The cover keeps a child away from three button cells in the back of a toy robot. It opens only with a screwdriver, and its screw must stay with it. Datum: the screw's axis on the toy's flat outer face; heights up from it, depths into the toy, in mm.

- Opening: 28.4 wide, 1.5 deep, top edge at height 23.3, open at the toy's lower edge (−3.8).
- Behind the top edge: a window 8.6 wide, depth 1.35 to 4, reaching from height 19.3 up to 25.7.
- Screw boss: face at depth 9.4, recessed 0.4 for the washer, in a pocket 7.8 wide that is open downward.
- Bought fastener: ST2.2 × 13 tapping screw, head 4.2 × 1.83, with a retaining washer 4.5 × 0.4 that grips its thread.
- Cells: nearest surface at depth 1.9, height 11.6. They weigh 2 g each and strike the cover in a fall.
- Finish flush. 60,000 a year.

Opening the cover must free the screw from the boss but not from the cover. So the plate, 28 × 26.8 × 1.5 mm, carries a 7.2 mm tube that reaches down to the boss.

The screw's head sits 1.9 mm deep, just below the surface, on a web 1.2 mm thick. Its tip then goes 13 + 1.9 − 9.4 = 5.5 mm into the boss. The washer rides on the thread inside the tube, which leaves it 6.3 mm of travel, so the screw comes free before the washer meets the web and holds it.

At the top, a tab 8 mm wide slips 1.8 mm behind the opening's edge, so one screw is enough. The door goes in low and slides up, and the pocket's open lower end lets the tube follow.

Three shallow grooves give the thumb a grip. It is moulded in ABS, parted on the inner face, with tab and tube on the same side.

The model, in CadQuery:

```python
"""Battery door.

x runs across the toy, y out of its back, z up. The brief's datum is at (0, BACK_Y, DOOR_SCREW_Z): a depth is BACK_Y - y, a height z - DOOR_SCREW_Z.
"""

import math
import cadquery as cq

WALL = 1.5
CORE_DRAFT = 0.55
CLEAR_D = 2.4
HEAD_ROOM_D = 4.8
BACK_Y = 32
DOOR_X = 14
DOOR_Z = (108.7, 135.5)
DOOR_SCREW_Z = 112.4
DOOR_SLIDE = 2.2
DOOR_TAB = 8
DOOR_SEAT_Y = 30.1
DOOR_CUP_Y = 28.9
DOOR_TUBE_D = 7.2
DOOR_TUBE_Y = 22.6
KEEPER_D = 4.5


def turned(points):
    """A solid turned about the screw's axis from (radius, y) points."""
    return (
        cq.Workplane("XY", origin=(0, 0, DOOR_SCREW_Z))
        .polyline(points)
        .close()
        .revolve(360, (0, 0, 0), (0, 1, 0))
    )


def make_battery_door():
    inner_y = BACK_Y - WALL
    slope = math.tan(math.radians(CORE_DRAFT))

    plate = (
        cq.Workplane("XY", origin=(0, inner_y, DOOR_Z[0]))
        .box(2 * DOOR_X, WALL, DOOR_Z[1] - DOOR_Z[0], centered=(True, False, False))
        .edges("|Y")
        .fillet(1.4)
    )
    tab = cq.Workplane("XY", origin=(0, inner_y - 1.4, DOOR_Z[1] - WALL)).box(
        DOOR_TAB, 1.4, WALL + DOOR_SLIDE - 0.2, centered=(True, False, False)
    )
    tube = turned([
        (0, DOOR_TUBE_Y),
        (DOOR_TUBE_D / 2 - (inner_y - DOOR_TUBE_Y) * slope, DOOR_TUBE_Y),
        (DOOR_TUBE_D / 2, inner_y),
        (0, inner_y),
    ])

    cup_r = (KEEPER_D + 0.3) / 2
    head_r = (HEAD_ROOM_D - 0.2) / 2
    bore = turned([
        (0, DOOR_TUBE_Y),
        (cup_r + (DOOR_CUP_Y - DOOR_TUBE_Y) * slope, DOOR_TUBE_Y),
        (cup_r, DOOR_CUP_Y),
        (CLEAR_D / 2, DOOR_CUP_Y),
        (CLEAR_D / 2, DOOR_SEAT_Y),
        (head_r, DOOR_SEAT_Y),
        (head_r, BACK_Y),
        (0, BACK_Y),
    ])

    # thumb grip
    grip = (
        cq.Workplane("XZ", origin=(0, BACK_Y, 0))
        .pushPoints([(0, z) for z in (126, 128.5, 131)])
        .slot2D(10 + 1.2, 1.2)
        .extrude(0.4)
    )
    return plate.union(tab).union(tube).cut(bore).cut(grip)


result = make_battery_door()
```
